The camera ball under a drone hangs between two flat arms, and a cover on the outside of each arm completes the round outline. Take the ball's centre as datum: the arm's outer face lies 66 mm from it, and the outline is a sphere of 80 mm radius. The arm has four pilot holes for 2.2 × 6.5 mm tapping screws on a 68 mm circle, at 45° to the vertical. Under the cover, screw heads stand up to 4 mm proud, and a 3 mm cable loops out to 9.5 mm above the arm's face, as far as 19 mm from the tilt axis. Air at 40 m/s, rain and handling are the loads. Forty covers a year serve both sides of 20 aircraft.

Cutting the 80 mm sphere at the arm's face leaves a shallow cap, 90 mm across and 14 mm high. It is the same on both sides, so one part serves as left and right. PA12 printed from powder makes the curved shell and its screw posts together.

The wall is 1.6 mm. The cable sets the limit: 19 mm from the axis the inside stands 10 mm above the arm, against 9.5 mm of cable, so a thicker wall would soon touch it.

Four 8 mm posts reach down to the arm, so tightening the screws doesn't bend the shell. Each has a 2.5 mm hole and a 5 mm counterbore that sinks the head and leaves 2 mm of post under it. A 6.5 mm screw then bites 4.5 mm into the arm.

The model, in FreeCAD:

```python
"""Cheek, the cover on one arm. The origin is the ball's centre; z points out along the tilt axis, not up."""

import math
import FreeCAD as App
import Part
from FreeCAD import Vector

PRINT_WALL = 1.6
CLEAR = {2.2: 2.5, 2.5: 2.9, 2.9: 3.3, 3: 3.4, 4: 4.5, 5: 5.5, 6: 6.6, 8: 8.2}  # clearance holes
BALL_R = 80
ARM_OUT = 66
CHEEK_PCD = 68


def rod(d, start, length):
    return Part.makeCylinder(d / 2, length, Vector(*start))


def circle_of(count, d, start=0):
    return [(d / 2 * math.cos(a), d / 2 * math.sin(a)) for a in (math.radians(start + k * 360 / count) for k in range(count))]


cheek = Part.makeSphere(BALL_R).cut(Part.makeSphere(BALL_R - PRINT_WALL))
cheek = cheek.common(Part.makeBox(180, 180, 90 - ARM_OUT, Vector(-90, -90, ARM_OUT)))

posts = [rod(8, (x, y, ARM_OUT), 12).common(Part.makeSphere(BALL_R - 0.5)) for x, y in circle_of(4, CHEEK_PCD, 45)]
cheek = cheek.multiFuse(posts).removeSplitter()

for x, y in circle_of(4, CHEEK_PCD, 45):
    cheek = cheek.cut(rod(CLEAR[2.2], (x, y, 60), 20))
    cheek = cheek.cut(rod(5, (x, y, ARM_OUT + 2), 20))

result = cheek.removeSplitter()
Part.show(result)
```
